The top plate of a 760 g classroom robot car, which also meets walls first. 5,000 a year, indoors.

- Datum: midway between the axles, centre line; nose at -x.
- M3 points: deck pillars x ±75, y ±18.5; battery box x 31.5, y ±26; camera tower x 68, y ±24.5.
- M2 controller pillars: (5.5, -21.0), (-42.8, -19.8), (0.4, 31.0), (-27.6, 31.0).
- Head servo: M2 pillars at x -85.15 and -57.15, y 0. Its 22.5 x 12 mm case hangs through between them, with a 3.3 mm wide lead at the nose end.
- The head, a cat's face, sweeps a 31 mm radius about x -76.5. The plate should protect it and suit the cat.
- Eight wires rise near x -46 on the centre line; the motor leads pass the right edge near x 0.
- Tyres: inner faces y ±48, from x ±25.5 to ±91.5.
- Wall speed: up to 0.69 m/s.

So many holes and a free outline suit laser-cut 3 mm acrylic, which can also be replaced singly after a crash.

The nose ends in a bow at x -111.5, about 4 mm beyond the face's sweep. The bow is 4.8 mm wide over a 42 mm mouth. As a beam with fixed ends it reaches 55 MPa at 120 N and stores 0.034 J, the energy of 760 g at 0.3 m/s. At 0.69 m/s the car carries 0.18 J, so a full-speed hit can crack the bare bow. It therefore wears a bought buffer of soft silicone rubber, about 20 Shore A, 36 mm long, 10 mm high and 10 mm deep in front of the edge. The buffer wraps the bow, is closed behind it with neutral-cure silicone adhesive, and adds about 6 g. It is ordered to give 5 mm at 120 N. A flat wall meets the round bow's middle first, and rubber stiffens as it is squeezed, so I count a third of force times give, not half: 120 N x 5 mm / 3 = 0.20 J, with the bow's own 0.034 J to spare. A give of 3 mm would take only 0.12 J.

The servo window is 23.2 x 12.5 mm, with a notch at the nose end for the lead. The notch would run 0.25 mm into a round M2 hole at the front and leave two sharp points beside the screw, which can chip. So that hole is a plain slot, 2.3 mm wide and open to the notch; the pillar and the screw's head still clamp the plate on the slot's other three sides. A 15 mm hole passes the leads at x -46. The sides draw in from 42.5 to 39 mm between the tyres, which gives the motor leads a way up.

Pointed front corners and cut-out paw prints carry on the cat. There is also a 42 x 25 mm window under the controller.

The model, in CadQuery, without the bought buffer:

```python
"""Upper deck."""

import math
import cadquery as cq

SHEET = 3
M3_HOLE = 3.3
M2_HOLE = 2.3
DECK_HALF, TAIL_X, TAIL_R = 42.5, 82, 8
UPPER_NOSE = [(-72, DECK_HALF), (-84, 39), (-92.5, 44), (-107, 33), (-103, 26)]
WAIST, DECK_WINDOW_X, DECK_WINDOW = [(16, DECK_HALF), (12, 39), (-18, 39), (-22, DECK_HALF)], -13, (42, 25)
BUMPER_X, MOUTH = -111.5, [(-94.5, 14), (-100, 21), (-106.7, 0)]  # the bow bears 120 N: bare, a wall met at 0.3 m/s; with its rubber buffer, one met at full speed
PAW, TOES = [(-80, 30), (-73, 29), (-77, 36)], [(-69, 31), (-63.5, 25.5), (-70, 24.5)]
DECK_PILLARS = [(x, y) for x in (-75, 75) for y in (-18.5, 18.5)]
CABLE_HOLE_X, CABLE_HOLE_D = -46, 15
SERVO_MID = 5.35
EAR_PITCH = 28
SERVO_WINDOW = (23.2, 12.5)
LEAD_NOTCH = (1.5, 4.2)
HEAD_X = -76.5
UNO_AT = (8, -35)
UNO_HOLES = [(13.97, 2.54), (15.24, 50.8), (66.04, 7.62), (66.04, 35.56)]
BOX_X = 31.5
BOX_SCREW_Y = 26
TOWER_X = 68
TOWER_Y = 24.5


def placed(points, x, y, turn=0):
    c, s = math.cos(math.radians(turn)), math.sin(math.radians(turn))
    return [(x + u * c - v * s, y + u * s + v * c) for u, v in points]


def both_sides(points):
    return [*points, *((x, -y) for x, y in reversed(points))]


def corners(body, points):
    return body.edges("|Z").filter(
        lambda e: any(math.dist((e.Center().x, e.Center().y), p) < 0.01 for p in points)
    )


def servo_cutout():
    return (
        cq.Workplane("XY")
        .rect(*SERVO_WINDOW)
        .extrude(SHEET)
        # the lead goes through beside the case
        .moveTo(-(SERVO_WINDOW[0] + LEAD_NOTCH[0]) / 2, 0)
        .rect(*LEAD_NOTCH)
        .extrude(SHEET)
        # makes the front hole a slot, open to the notch
        .moveTo(-EAR_PITCH / 4, 0)
        .slot2D(EAR_PITCH / 2 + M2_HOLE, M2_HOLE)
        .extrude(SHEET)
        .moveTo(EAR_PITCH / 2, 0)
        .circle(M2_HOLE / 2)
        .extrude(SHEET)
    )


side = [(TAIL_X, DECK_HALF), *WAIST, *UPPER_NOSE]
uno_holes = placed(UNO_HOLES, *UNO_AT, 90)

deck = (
    cq.Workplane("XY")
    .polyline(both_sides(side[::-1]))
    .threePointArc((BUMPER_X, 0), side[-1])
    .close()
    .extrude(SHEET)
)
deck = corners(deck, both_sides([side[0], *UPPER_NOSE[:2]])).fillet(TAIL_R)
deck = corners(deck, both_sides(WAIST)).fillet(4)
deck = corners(deck, both_sides(UPPER_NOSE[2:])).fillet(0.8)

mouth = (
    cq.Workplane("XY")
    .polyline(both_sides([MOUTH[1], MOUTH[0]]))
    .threePointArc(MOUTH[2], MOUTH[1])
    .close()
    .extrude(SHEET)
    .edges("|Z")
    .fillet(0.6)
)

paws = (
    cq.Workplane("XY")
    .polyline(PAW)
    .close()
    .extrude(SHEET)
    .edges("|Z")
    .fillet(1)
    .pushPoints(TOES)
    .circle(1.5)
    .extrude(SHEET)
    .mirror("XZ", union=True)
)

holes = (
    cq.Workplane("XY")
    .pushPoints([*DECK_PILLARS, *both_sides([(TOWER_X, TOWER_Y), (BOX_X, BOX_SCREW_Y)])])
    .circle(M3_HOLE / 2)
    .pushPoints(uno_holes)
    .circle(M2_HOLE / 2)
    .pushPoints([(CABLE_HOLE_X, 0)])
    .circle(CABLE_HOLE_D / 2)
    .extrude(SHEET)
)

window = (
    cq.Workplane("XY")
    .center(DECK_WINDOW_X, 0)
    .rect(*DECK_WINDOW)
    .extrude(SHEET)
    .edges("|Z")
    .fillet(3)
)

result = (
    deck.cut(mouth)
    .cut(paws)
    .cut(servo_cutout().translate((HEAD_X + SERVO_MID, 0, 0)))
    .cut(holes)
    .cut(window)
)
```
